Two steel ballast bars keep a pool cleaner on the floor, one on each side of its flat-walled water duct. Each needs a holder that fixes it to the duct.

- Bar: 90 × 20 × 10 mm, 144 g, lying flat on the wall.
- Datum: the bar's centre on the wall. Screw bosses stand 53 mm to either side along the bar. Their ends are 10 mm off the wall and up to 8 mm across.
- Screws: 2.9 mm tapping, 5.5 mm head.
- The duct slides into the cleaner's body with the holder on. Body rails lie 26 mm apart on either side of it, and two guides pass 12.6 mm off the wall, 13.5 mm apart, so that the screw heads run between them.
- The cleaner jolts ten times a second; the bar must not rattle.
- Chlorinated water, out of the sun.
- 80,000 a year, two per cleaner.

A box open toward the wall traps the bar between itself and the duct, so the bar needs no holes. It is an ABS injection moulding with 2 mm walls, 25 mm wide and 12 mm high. That clears the rails by about half a millimetre each side and the guides by 0.6 mm.

Rattle is the real problem, since a sawn bar varies and the pocket needs draft. The pocket is therefore 0.5 mm larger all round, and six slim ribs do the gripping: one at each end and two along each side. Each bites 0.2 mm into the bar's nominal size and crushes to suit, so that a pair takes up 0.4 mm. A bite of 0.04 mm would be too little: a bar more than 0.08 mm short or narrow would sit loose between its ribs, and sawing alone varies by more.

A tab at each end, 12 mm wide and 2 mm thick, rests on a boss 10 mm off the wall. Its 3.5 mm hole gives the screw some play. Under the tabs the end walls lean the other way, so the core that forms the pocket can also rise beneath them.

The model, in CadQuery:

```python
"""Weight cover. Open toward -z, with a tab for a screw at each end."""

import cadquery as cq

DRAFT = 1
PLAY = 0.3
WEIGHT_L, WEIGHT_H, WEIGHT_T = 90, 20, 10
POD_WALL = 2
POD_PLAY = 0.5
POD_SCREW_OUT = 53
POD_TAB_W = 12
CRUSH_R, CRUSH, CRUSH_PITCH = 1, 0.2, 60
SCREW_D = 2.9
POD_H = WEIGHT_H + 2 * (POD_WALL + POD_PLAY)
POD_TOP = WEIGHT_T + POD_WALL


def round_piece(points):
    """A round piece about z, from points (radius, along)."""
    return cq.Workplane("XZ").polyline(points).close().revolve(360, (0, 0), (0, 1))


length = WEIGHT_L + POD_H - WEIGHT_H
part = (
    cq.Workplane("XY")
    .placeSketch(cq.Sketch().rect(length, POD_H).vertices().fillet(3))
    .extrude(POD_TOP, taper=DRAFT)
    .faces(">Z")
    .edges()
    .fillet(POD_WALL)
)
tabs = (
    cq.Workplane("XY", origin=(0, 0, WEIGHT_T))
    .slot2D(2 * POD_SCREW_OUT + POD_TAB_W, POD_TAB_W)
    .extrude(POD_WALL)
)
# under the tabs the walls lean the other way, for the core
walls = (
    cq.Workplane(cq.Plane((0, 0, WEIGHT_T), (1, 0, 0), (0, 0, -1)))
    .pushPoints([((length - 1) / 2, 0), (-(length - 1) / 2, 0)])
    .rect(2, POD_TAB_W)
    .extrude(WEIGHT_T, taper=DRAFT)
)
cavity = (
    cq.Workplane("XY")
    .rect(WEIGHT_L + 2 * POD_PLAY, WEIGHT_H + 2 * POD_PLAY)
    .extrude(WEIGHT_T, taper=DRAFT)
)
part = part.union(tabs).union(walls).cut(cavity)

# Crush ribs grip the weight, so that it can't knock. CRUSH allows for a bar that is sawn short.
crush = round_piece([(0, 0.5), (CRUSH_R - 0.5, 0.5), (CRUSH_R, 3), (CRUSH_R, WEIGHT_T + 0.5), (0, WEIGHT_T + 0.5)])
ends, sides = (size / 2 + CRUSH_R - CRUSH for size in (WEIGHT_L, WEIGHT_H))
for way in (1, -1):
    for x, y in ((ends, 0), (CRUSH_PITCH / 2, sides), (CRUSH_PITCH / 2, -sides)):
        part = part.union(crush.translate((way * x, y, 0)))

result = (
    part.faces(">Z")
    .workplane(origin=(0, 0, POD_TOP))
    .pushPoints([(POD_SCREW_OUT, 0), (-POD_SCREW_OUT, 0)])
    .hole(SCREW_D + 2 * PLAY)
)
```
